This part closes the rear of a servo motor's stator, holds the rear bearing and carries the power connector. Positions are from the shaft axis and the stator joint (z = 0, rearward positive); y points to the connector.

- Stator: octagon, 173 mm across flats; 160 H7 register, 3 mm deep; four M6 bolts on a 172 mm circle from 22.5°, reaching z = 14; 6 mm pin at 67.5°, reaching z = 8
- Bearing: 52 × 15 mm, z = 16 to 31, free to slide; a spring 2.4 mm high behind it; a 24 mm coupling turns on the axis from z = 33 to 46
- Winding: fills diameters 69 to 155 mm up to z = 22
- Cover: 58 mm spigot reaching down to z = 42.5; rim at z = 47.5, on a gasket pressed to 1 mm; four M5 screws on 172 mm from 67.5°
- Connector: seat at y = 108, centred on z = 26.5; 41.3 mm square, M3 holes 31.75 mm apart, 31.7 mm barrel
- Leads pass from connector to winding and on to the cover; one M4 earth screw
- Two M8 eye bolts
- Bearing load 940 N; coolant spray
- 20,000 a year

The bracket needs thick bosses with sound threads as well as a thin shell. I choose A356, gravity die-cast: the metal fills quietly and traps little gas in the heavy places. The die parts round the middle, so the sides draft both ways, and one slide cores the connector's pedestal.

A 4.5 mm web at z = 33 carries the bearing hub, with eight ribs behind it. Under 940 N the seat sees 940 / (52 × 15) = 1.2 MPa. The bore runs on to z = 33.4, which leaves room for the spring.

The side walls start at 5 mm. Posts in the eight corners take the bolts, pin and cover screws, and carry segments of a 159.97 mm spigot. Pads inside the wall keep the M8 lifting threads blind. A 36 × 26 mm window through the web passes the leads and admits a finger to arrange them.

The pedestal's foot reaches back to z = 46.3, for the sake of the wall behind the slide's core. The core is 16.65 mm in radius where that wall is thinnest, which leaves 46.3 − 26.5 − 16.65 = 3.15 mm. A gravity die needs about 3 mm to fill soundly, and a foot that ended at z = 45.5 would leave only 2.35 mm. The foot's back stays 0.2 mm below the joint face, and so 1.2 mm clear of the cover's rim.

Both joint faces, the spigot, the bearing bore, the cover's register, the connector's seat and the earth screw's boss are machined, from 1.2 mm of stock.

The model, in build123d:

```python
"""Rear bracket."""

import math
from functools import cache
from build123d import *

FLANGE = 174
BODY = 173  # across flats at the joints; the castings' draft swells it to the flange's size
BODY_CORNER_R = 2
REAR_L = 46.5
BLEND = 2
PARTING_W, PARTING_H = 1, 0.25  # the die's line round the rear bracket; it is dressed off the two sides and the underside
STOCK = 1.2
ROOT_R = 1.5  # inside corners of the castings
DRAFT = 1.5  # degrees
LEAD_IN = 0.5  # on bores and spigots
WALL = 5
REAR_WEB_Z = 33
REAR_WEB_T = 4.5
RIB_T = 4
POST_W = 15  # a post in each corner carries a bolt or pin, and a segment of the spigot
POST_INNER_D = 156
REGISTER_D = 160
SPIGOT_D = REGISTER_D - 0.03
SPIGOT_H = 2.7
CORNER_PCD = 172
TIE_ANGLE = 22.5
COVER_ANGLE = 67.5
TIE_D = 6
TIE_THREAD = 16
PIN_D = 6
PIN_DEPTH = 8
LIFT_D, LIFT_THREAD, LIFT_MOUTH = 8, 18, 9
REAR_LIFT_X, REAR_LIFT_R = -51, 11
BACKING_R, BACKING_W, BACKING_RISE, BACKING_ANGLE = 77.2, 30, 8, 57  # a pad inside the wall keeps each thread blind
REAR_BEARING = (25, 52, 15, 33.6)  # 6205
SEAT_FIT = 0.01  # H7
REAR_BEARING_Z = 16  # in the rear bracket
REAR_HUB_D = 61
REAR_HUB_HOLE = 40
REAR_WAVE = (43.5, 51.6, 0.6, 2.4)  # bore, outside, thickness, height; 4.8 high when free, it presses with 100 N
PEDESTAL = 43.5
PEDESTAL_R = 4
PEDESTAL_TOP = 108
PEDESTAL_Z, PEDESTAL_FRONT, PEDESTAL_BACK = 26.5, 3, 46.3  # the receptacle's middle, and both ends of the foot; the back leaves 3 mm of wall behind the slide's core
LIP_Z, LIP_T, LIP_SLOPE = 49, 4, 6  # the top juts out over the cover
PEDESTAL_HOLE = 32.5
POWER_HOLES = 31.75
POWER_SCREW = 3
POWER_THREAD = 8
WINDOW_W, WINDOW_H, WINDOW_Y = 30, 26, 61  # for the earth lead, the thermistors' leads and plug, and a finger that guides the phase leads
EARTH_AT, EARTH_BOSS_D, EARTH_Z = (0, 42), 10, 40
EARTH_SCREW = 4
COVER_REGISTER_D = 58
COVER_SCREW = 5
COVER_THREAD = 14
THREAD_PITCH = {2.5: 0.45, 3: 0.5, 4: 0.7, 5: 0.8, 6: 1, 8: 1.25}
TAP_DRILL = {2.5: 2.05, 3: 2.5, 4: 3.3, 5: 4.2, 6: 5, 8: 6.8}


def tan(degrees):
    return math.tan(math.radians(degrees))


def polar(radius, degrees):
    return radius * math.cos(math.radians(degrees)), radius * math.sin(math.radians(degrees))


def circle_of(pcd, count, start=0):
    """The points of a hole circle."""
    return [polar(pcd / 2, start + 360 * k / count) for k in range(count)]


def corners(width, height):
    return [(i * width / 2, j * height / 2) for i in (-1, 1) for j in (-1, 1)]


def on_face(points, z, outward=1):
    """Places for holes in a face across the axis."""
    return [Plane((x, y, z), z_dir=(0, 0, outward)).location for x, y in points]


def side_plane(y):
    """A face that looks toward the connectors: its x is the piece's x, its y the piece's -z."""
    return Plane((0, y, 0), x_dir=(1, 0, 0), z_dir=(0, 1, 0))


def octagon(flats, radius=BODY_CORNER_R):
    with BuildSketch() as outline:
        RegularPolygon(flats / 2, 8, major_radius=False, rotation=22.5)
        fillet(outline.vertices(), radius)
    return outline.sketch


def half_section(points):
    """A closed outline of (radius, z), to revolve about the axis."""
    with BuildSketch(Plane.XZ) as section:
        with BuildLine():
            Polyline(*points, close=True)
        make_face()
    return section.sketch


def beyond(contour, z):
    """What a lathe takes away between a contour and the plane at z."""
    return half_section([*contour, (contour[-1][0], z), (contour[0][0], z)])


def within(contour):
    """What lies between a contour and the axis."""
    return half_section([(0, contour[0][1]), *contour, (0, contour[-1][1])])


def drill_depth(thread, depth):
    return depth + 2 * THREAD_PITCH[thread]


def tapped_hole(thread, depth):
    Hole(thread / 2, depth)
    Hole(TAP_DRILL[thread] / 2, drill_depth(thread, depth))


def lifting_hole():
    CounterSinkHole(LIFT_D / 2, LIFT_MOUTH / 2, LIFT_THREAD, 90)
    Hole(TAP_DRILL[LIFT_D] / 2, drill_depth(LIFT_D, LIFT_THREAD))


def hollow(edges, part):
    """Those edges that lie in an inside corner."""
    def is_hollow(edge):
        one, other = (face.normal_at(edge @ 0.5) for face in part.faces() if any(edge.is_same(e) for e in face.edges()))
        return one.dot(other) < 0.95 and part.is_inside(edge @ 0.5 + (one - other).normalized() * 0.05)
    return [edge for edge in edges if not edge.is_closed and is_hollow(edge)]


TIE_POINTS = circle_of(CORNER_PCD, 4, TIE_ANGLE)
STACKING_POINTS = circle_of(CORNER_PCD, 2, COVER_ANGLE)
PIN_AT = STACKING_POINTS[0]
COVER_POINTS = circle_of(CORNER_PCD, 4, COVER_ANGLE)
POWER_POINTS = corners(POWER_HOLES, POWER_HOLES)
REAR_LIFTS = [Plane((s * REAR_LIFT_X, -s * FLANGE / 2, REAR_L / 2), z_dir=(0, -s, 0)) for s in (1, -1)]
PEDESTAL_FACE = Plane((0, PEDESTAL_TOP, PEDESTAL_Z), x_dir=(1, 0, 0), z_dir=(0, 1, 0))
REAR_DRAFT = math.degrees(math.atan((FLANGE - BODY) / REAR_L))
OVERSIZE = 0.75 * FLANGE  # a radius that clears every casting
REAR_SEAT_R = (REAR_BEARING[1] + SEAT_FIT) / 2
WAVE_END = REAR_BEARING_Z + REAR_BEARING[2] + REAR_WAVE[3]
REAR_WEB_END = REAR_WEB_Z + REAR_WEB_T
COVER_RING_END = REAR_L - 0.5
REAR_BEARING_BORE = [(REAR_SEAT_R + LEAD_IN, REAR_BEARING_Z - 1), (REAR_SEAT_R, REAR_BEARING_Z - 1 + LEAD_IN), (REAR_SEAT_R, WAVE_END), (REAR_HUB_HOLE / 2 - 1, WAVE_END)]
COVER_REGISTER_BORE = [(COVER_REGISTER_D / 2 + LEAD_IN, COVER_RING_END), (COVER_REGISTER_D / 2, COVER_RING_END - LEAD_IN), (COVER_REGISTER_D / 2, REAR_WEB_END + 2)]


def spigot_contour(face, way):
    """The joint face of a bracket and the spigot that enters the stator's end plate."""
    tip, r = face + way * SPIGOT_H, SPIGOT_D / 2
    return [(POST_INNER_D / 2 - 2, tip), (r - LEAD_IN, tip), (r, tip - way * LEAD_IN), (r, face), (BODY * 0.55, face)]


def room_outline():
    """The inside of a bracket: an even wall, with a post in each corner."""
    with BuildSketch() as room:
        RegularPolygon(BODY / 2 - WALL, 8, major_radius=False, rotation=22.5)
        with PolarLocations(CORNER_PCD / 2, 8, TIE_ANGLE):
            Rectangle(2 * POST_W, POST_W, mode=Mode.SUBTRACT)
        Circle(POST_INNER_D / 2)
        fillet(room.vertices(), 2.4)
    return room.sketch


def cone(d, z_from, z_to, degrees=DRAFT):
    """The half section of a cored hole or a boss that is d across where it starts, and narrows."""
    return within([(d / 2, z_from), (d / 2 - abs(z_to - z_from) * tan(degrees), z_to)])


def pins(points, d, z_from, z_to, degrees=DRAFT):
    """Drafted bosses, or the cores of holes."""
    with BuildPart() as one:
        revolve(cone(d, z_from, z_to, degrees))
    return [Pos(*point) * one.part for point in points]


def ribs(angles, r_from, r_to, z_from, z_to, thickness=RIB_T, degrees=DRAFT):
    with BuildPart() as web:
        with BuildSketch(Plane.XY.offset(z_from)):
            with Locations(*[Rot(0, 0, angle) * Pos((r_from + r_to) / 2, 0) for angle in angles]):
                Rectangle(r_to - r_from, thickness)
        extrude(amount=z_to - z_from, taper=degrees)
    return web.part


def backing_pads(angle, z_from, z_to):
    return ribs([angle, angle + 180], BACKING_R, FLANGE / 2 + WALL, z_from, z_to, BACKING_W)


def rooted(features, z, way, radius=ROOT_R):
    """Hubs and ribs on a piece of the floor at z from which they rise (way +1) or hang (-1), with fillets at their roots."""
    with BuildPart() as floor:
        add(features)
        with BuildSketch(Plane.XY.offset(z)):
            Circle(OVERSIZE)
        extrude(amount=-way)
        roots = floor.edges().filter_by_position(Axis.Z, z - 0.01, z + 0.01).filter_by(Plane.XY)
        fillet([edge for edge in roots if (edge @ 0).length < OVERSIZE - 1], radius)
    return floor.part


def cored_room(z_from, z_to, degrees, radius=ROOT_R):
    mouth = Plane((0, 0, z_from), x_dir=(1, 0, 0), z_dir=(0, 0, z_to - z_from))
    with BuildPart() as room:
        with BuildSketch(mouth):
            add(room_outline())
        extrude(amount=abs(z_to - z_from))
        draft(room.faces().sort_by(Axis.Z)[1:-1], mouth, degrees)
        fillet(room.faces().sort_by(Axis(mouth.origin, mouth.z_dir))[-1].edges(), radius)
    return room.part


def rear_prism(turn):
    """Four of the rear bracket's sides, drafted both ways from its parting line."""
    with BuildPart() as prism:
        with BuildSketch(Plane.XY.offset(REAR_L / 2)):
            Rectangle(FLANGE, FLANGE, rotation=turn)
        extrude(amount=REAR_L / 2 + STOCK, taper=REAR_DRAFT, both=True)
    return prism.part


def rear_lifting_boss():
    with BuildPart() as boss:
        add(rear_prism(45))
        with BuildSketch(Plane.XZ):
            with Locations((0, REAR_L / 2)):
                SlotCenterToCenter(-2 * REAR_LIFT_X, 2 * REAR_LIFT_R)
        extrude(amount=OVERSIZE)
        split(bisect_by=Plane.YZ.offset(REAR_LIFT_X / 3), keep=Keep.BOTTOM)
        fillet(hollow(boss.edges(), boss.part), BLEND)
    return boss.part


def parting_line():
    """The fine ridge that the die's halves leave round the rear bracket."""
    with BuildPart() as ridge:
        with BuildSketch(Plane.XY.offset(REAR_L / 2)):
            add(octagon(FLANGE + 2 * PARTING_H, BODY_CORNER_R + PARTING_H))
        extrude(amount=PARTING_W, taper=math.degrees(math.atan(2 * PARTING_H / PARTING_W)), both=True)
        with Locations((0, 1, REAR_L / 2)):
            Box(FLANGE - 2, FLANGE, REAR_L, mode=Mode.INTERSECT)
    return ridge.part


def pedestal_plan(y, back):
    """A section of the pedestal; its sides are drafted both ways from the parting line."""
    side = [(PEDESTAL / 2 + (REAR_L / 2 - abs(z - REAR_L / 2)) * tan(REAR_DRAFT), -z) for z in (PEDESTAL_FRONT, REAR_L / 2, back)]
    with BuildSketch(side_plane(y)) as plan:
        Polygon(*side[::-1], *[(-x, v) for x, v in side], align=None)
        fillet([v for v in plan.vertices() if abs(v.Y + REAR_L / 2) > 1], PEDESTAL_R)
    return plan.sketch


def pedestal():
    foot, lip = pedestal_plan(PEDESTAL_TOP - LIP_T - LIP_SLOPE, PEDESTAL_BACK), pedestal_plan(PEDESTAL_TOP - LIP_T, LIP_Z)
    with BuildPart() as block:
        loft([foot, lip], ruled=True)
        extrude(lip, amount=LIP_T + STOCK)
        extrude(foot, amount=BODY / 2 - WALL - PEDESTAL_TOP + LIP_T + LIP_SLOPE)
    return block.part


def pedestal_core():
    """The way of the leads up to the power receptacle, formed by a slide."""
    with BuildPart() as core:
        with BuildSketch(PEDESTAL_FACE.offset(STOCK)):
            Circle(PEDESTAL_HOLE / 2 + STOCK / 2)
        extrude(amount=WINDOW_Y - PEDESTAL_TOP, taper=1)
    return core.part


@cache
def rear_casting():
    """As it leaves the die, which parts round its middle."""
    spigot_end, hub_end = -SPIGOT_H - STOCK, REAR_BEARING_Z - 1 - STOCK
    with BuildPart() as hub:
        revolve(cone(REAR_HUB_D + 2, REAR_WEB_Z, hub_end))
    with BuildPart() as back:
        revolve(cone(COVER_REGISTER_D + 2 * RIB_T, REAR_WEB_END, COVER_RING_END + STOCK, 2))
        add(ribs([TIE_ANGLE + 45 * k for k in range(8)], COVER_REGISTER_D / 2, CORNER_PCD / 2, REAR_WEB_END, REAR_L - 3))
        add(pins([EARTH_AT], EARTH_BOSS_D, REAR_WEB_END, EARTH_Z + STOCK, 3))
    with BuildPart() as rooms:
        add(cored_room(spigot_end, REAR_WEB_Z, 1.2))
        add(cored_room(REAR_L + STOCK, REAR_WEB_END, 2.5))
        add(rooted(hub.part, REAR_WEB_Z, -1), mode=Mode.SUBTRACT)
        add(rooted(back.part, REAR_WEB_END, 1), mode=Mode.SUBTRACT)
        add(backing_pads(BACKING_ANGLE, REAR_WEB_Z + 1, REAR_L / 2 - BACKING_RISE), mode=Mode.SUBTRACT)
        with BuildSketch(Plane.XY.offset(REAR_WEB_END)):
            with Locations((0, WINDOW_Y + 3)):
                RectangleRounded(WINDOW_W + 6, WINDOW_H, 4)
        extrude(amount=-REAR_WEB_T, taper=3)
    with BuildPart() as casting:
        with PolarLocations(0, 2):
            add(rear_lifting_boss())
        add(rear_prism(45))
        add(rear_prism(0), mode=Mode.INTERSECT)
        fillet([e for e in casting.edges() if abs((e @ 0).Z - (e @ 1).Z) > REAR_L / 2], BODY_CORNER_R)
        add(pedestal())
        fillet(hollow([e for e in casting.edges() if abs((e @ 0.5).X) < PEDESTAL * 0.6 and (e @ 0.5).Y < FLANGE / 2 + 1], casting.part), BLEND * 0.6)
        add(parting_line())
        revolve(cone(REGISTER_D + 2 * STOCK, 0, spigot_end))
        add(rooms.part, mode=Mode.SUBTRACT)
        add(pedestal_core(), mode=Mode.SUBTRACT)
        # The cores of the bearing's bore and of the cover's register
        revolve(cone(2 * REAR_SEAT_R - 2 * STOCK, hub_end, WAVE_END - STOCK), mode=Mode.SUBTRACT)
        revolve(cone(REAR_HUB_HOLE, REAR_WEB_END + 1, REAR_L / 2, 2.5), mode=Mode.SUBTRACT)
        revolve(cone(COVER_REGISTER_D - 2 * STOCK, COVER_RING_END + STOCK, REAR_WEB_END + 1, 2.5), mode=Mode.SUBTRACT)
    return casting.part


with BuildPart() as bracket:
    add(rear_casting())
    revolve(beyond(spigot_contour(0, -1), -10), mode=Mode.SUBTRACT)
    revolve(within(REAR_BEARING_BORE), mode=Mode.SUBTRACT)
    revolve(cone(REAR_HUB_D + 4, REAR_BEARING_Z - 1, 0), mode=Mode.SUBTRACT)
    with BuildSketch(Plane.XY.offset(REAR_L)):
        add(octagon(FLANGE + 2 * WALL))
    extrude(amount=2 * STOCK, mode=Mode.SUBTRACT)
    revolve(within(COVER_REGISTER_BORE), mode=Mode.SUBTRACT)
    revolve(cone(COVER_REGISTER_D + 3 * RIB_T, COVER_RING_END, REAR_L), mode=Mode.SUBTRACT)
    add(pins([EARTH_AT], EARTH_BOSS_D + 1, EARTH_Z, REAR_L), mode=Mode.SUBTRACT)
    split(bisect_by=PEDESTAL_FACE, keep=Keep.BOTTOM)
    with Locations(*on_face(TIE_POINTS, 0, -1)):
        tapped_hole(TIE_D, TIE_THREAD)
    with Locations(*on_face([PIN_AT], 0, -1)):
        Hole(PIN_D / 2, PIN_DEPTH)
    with Locations(*on_face(COVER_POINTS, REAR_L)):
        tapped_hole(COVER_SCREW, COVER_THREAD)
    with Locations(*on_face([EARTH_AT], EARTH_Z)):
        Hole(EARTH_SCREW / 2, EARTH_Z - REAR_WEB_Z)
    with Locations(*[PEDESTAL_FACE.location * Pos(*point) for point in POWER_POINTS]):
        tapped_hole(POWER_SCREW, POWER_THREAD)
    with Locations(*REAR_LIFTS):
        lifting_hole()

result = bracket.part
```
